- Holds two oil troughs, one on each side of a large upright disk, from a rail that lies behind the disk only.
- Datum: x = 0 at the end of the rail's upright leg, positive away from the disk; y forward from the rail's front face; z up from the tank rim.
- Rail: the upright leg is 3 mm thick and 42 mm high and ends at x = 0. Its flat leg has a relief there, 8 mm deep, of a width to suit.
- Disk: rim at x = −10.7, between y = 14.65 and 27.35.
- Troughs: V channels with 38 mm sides at 45°, along x, falling 10° toward +x. Their inner upper edges lie at y = 0 and y = 37.5, at z = 117.5 where x = 2. They run from x = −121.5 to about x = 31.
- Load: a 100 N hand on a trough's high end.
- Permanent joints; wet with oil. 1,500 a year.

The only way to the front trough is past the disk's rim, so a strip of sheet stands there and spans both faces. It is 37.5 mm wide, the distance between the troughs' inner edges. Its top is bent over at the troughs' 10° into a bridge 28 mm long, and each trough's edge can be welded along it.

With an edge weld alone, that one seam would have to stop the trough from rolling. A saddle therefore reaches 18 mm out on each side, with its seat cut to the trough's sloping underside. A tab 6 mm deep and 42 mm high enters the rail's relief and meets the end of its upright leg.

The hand acts 123.5 mm from the middle of the sheet. In 4 mm mild steel that gives 12,350 / (37.5 × 4² / 6) = 124 MPa. In 3 mm it would be 220 MPa before the sideways load is added, too near the 235 MPa yield. Laser cutting makes the tab and saddles in the same outline, and one bend finishes it.

The model, in CadQuery:

```python
"""Post. Its top is bent over as the bridge; each wiper trough lies on a saddle, with its edge against the bridge.

The origin is at the middle of the sheet's thickness, x = 2 in the brief, and y points backward: the brief's y = 37.5 is -37.5 here.
"""

import math
import cadquery as cq

RAIL_H = 42
POST_X, POST_W, POST_T, POST_R = 319.5, 37.5, 4, 4
POST_TAB = 6
BRIDGE_L = 28  # to the troughs' ends
SADDLE_IN, SADDLE_OUT, SADDLE_H = 8, 18, 34  # seats under the wiper troughs: out from the post's edges, and down from the bridge
FALL = 10  # slope of all troughs
WIPER_X = 194
WIPER_UP = 112
WIPER_LEG = 38
SIN45 = math.sqrt(0.5)
SLOPE = math.tan(math.radians(FALL))
POST_H = WIPER_UP + WIPER_LEG * SIN45 * math.hypot(1, SLOPE) - (POST_X - POST_T / 2 - WIPER_X) * SLOPE  # to the bridge's middle
SEAT_H = {out: POST_H - POST_T / 2 * SLOPE - out * math.hypot(1, SLOPE) for out in (SADDLE_IN, SADDLE_OUT)}


def post_wings():
    """The tab and both saddles: x up the post, y from its rear edge to the front."""
    plane = cq.Plane(origin=(0, 0, 0), xDir=(0, 0, 1), normal=(1, 0, 0))
    saddle = (
        cq.Workplane(plane)
        .polyline([(SEAT_H[SADDLE_IN], 0), (POST_H - SADDLE_H, 0), (SEAT_H[SADDLE_OUT] - POST_T, -SADDLE_OUT),
                   (SEAT_H[SADDLE_OUT], -SADDLE_OUT), (SEAT_H[SADDLE_IN], -SADDLE_IN)])
        .close()
        .extrude(POST_T / 2, both=True)
    )
    tab = (
        cq.Workplane(plane)
        .center(RAIL_H / 2, -POST_TAB / 2)
        .rect(RAIL_H, POST_TAB)
        .extrude(POST_T / 2, both=True)
    )
    return saddle.union(saddle.mirror("XZ", (0, -POST_W / 2, 0))).union(tab)


# the bend's sharp corners, and the half thickness across the bridge's end
bend = POST_T / 2 * (SLOPE + math.hypot(1, SLOPE))
end_x = POST_T / 2 * math.sin(math.radians(FALL))
end_z = POST_T / 2 * math.cos(math.radians(FALL))
bridge_end = POST_H - BRIDGE_L * SLOPE

post = (
    cq.Workplane("XZ")
    .polyline([(-POST_T / 2, 0), (-POST_T / 2, POST_H + bend),
               (BRIDGE_L + end_x, bridge_end + end_z), (BRIDGE_L - end_x, bridge_end - end_z),
               (POST_T / 2, POST_H - bend), (POST_T / 2, 0)])
    .close()
    .extrude(POST_W)
)
post = post.edges(cq.selectors.NearestToPointSelector((-POST_T / 2, -POST_W / 2, POST_H + bend))).fillet(POST_R + POST_T)
post = post.edges(cq.selectors.NearestToPointSelector((POST_T / 2, -POST_W / 2, POST_H - bend))).fillet(POST_R)

result = post.union(post_wings())
```
